An air cylinder pushes and pulls a small shuttle, and we need the piece that joins its rod to the shuttle plate. Quantity: 20 a year.

Datum is the plate's flat underside, on the centreline. Two M5 x 12 screws come down through the plate at 12 mm either side of the centre and project 7.5 mm below it. The rod's axis runs parallel to the plate, 22 mm below it. The rod ends in a floating joint with a 24 mm shoulder and an M10 stud 20 mm long, which takes a 5 mm thin nut.

The cylinder gives 402 N pushing and 345 N pulling, reversing on each stroke. Rail blocks leave 46 mm of width, and the table lies 52 mm below the plate. Air is dry, with some glass dust.

This is a block that hangs from the plate and has the stud through it. It measures 36 mm across, which leaves 5 mm to the rail block on each side, and 34 mm down, which leaves almost 7 mm of metal under the stud hole.

Thickness is set by the stud. Of its 20 mm the nut takes 5, so 12 mm of bracket leaves 3 mm to spare. The hole is 10.5 mm, a clearance fit.

402 N at 22 mm below the plate tips the bracket with 8.8 N·m. The screws sit in the middle of the 12 mm, 6 mm from the edge it tips over, so they share about 1,470 N, or 740 N each. That is well within an M5. The threads are 10 mm deep for the 7.5 mm that enters.

Stress at the top is about 10 MPa, so 6061 aluminium is ample. It is milled lying flat from bar, then tapped from its top edge.

The part in build123d (millimetres):

```python
"""Drive bracket."""

from build123d import *

PITCH = {3: 0.5, 4: 0.7, 5: 0.8, 6: 1, 8: 1.25, 12: 1.75}
AXIS_H = 30
DRIVE_W = 36
DRIVE_T = 12
DRIVE_DROP = 34
PLATE_H = 52


def both(x, y):
    return [(-x, y), (x, y)]


DRIVE_BOLTS = both(12, 0)
DOWN = (Align.CENTER, Align.CENTER, Align.MAX)
CUT = Mode.SUBTRACT


def on_face(face, at, spots):
    axis = "XYZ".index(face[1])
    normal = [float(face[0] + "1") * (k == axis) for k in range(3)]
    across = (1, 0, 0) if axis else (0, 1, 0)
    return Locations(*[Plane((*s[:axis], at, *s[axis:]), across, normal).location for s in spots])


def drill(face, at, spots, d, depth):
    with on_face(face, at, spots):
        Cylinder(d / 2, depth, align=DOWN, mode=CUT)


def tap(face, at, spots, m, depth):
    """A blind thread, drilled three pitches deeper."""
    drill(face, at, spots, m, depth)
    drill(face, at, spots, round(m - PITCH[m] + 0.01, 1), depth + 3 * PITCH[m])


with BuildPart() as piece:
    Box(DRIVE_W, DRIVE_T, DRIVE_DROP, align=DOWN)
    drill("+Y", DRIVE_T / 2, [(0, AXIS_H - PLATE_H)], 10.5, DRIVE_T)
    tap("+Z", 0, DRIVE_BOLTS, 5, 10)

result = piece.part
```
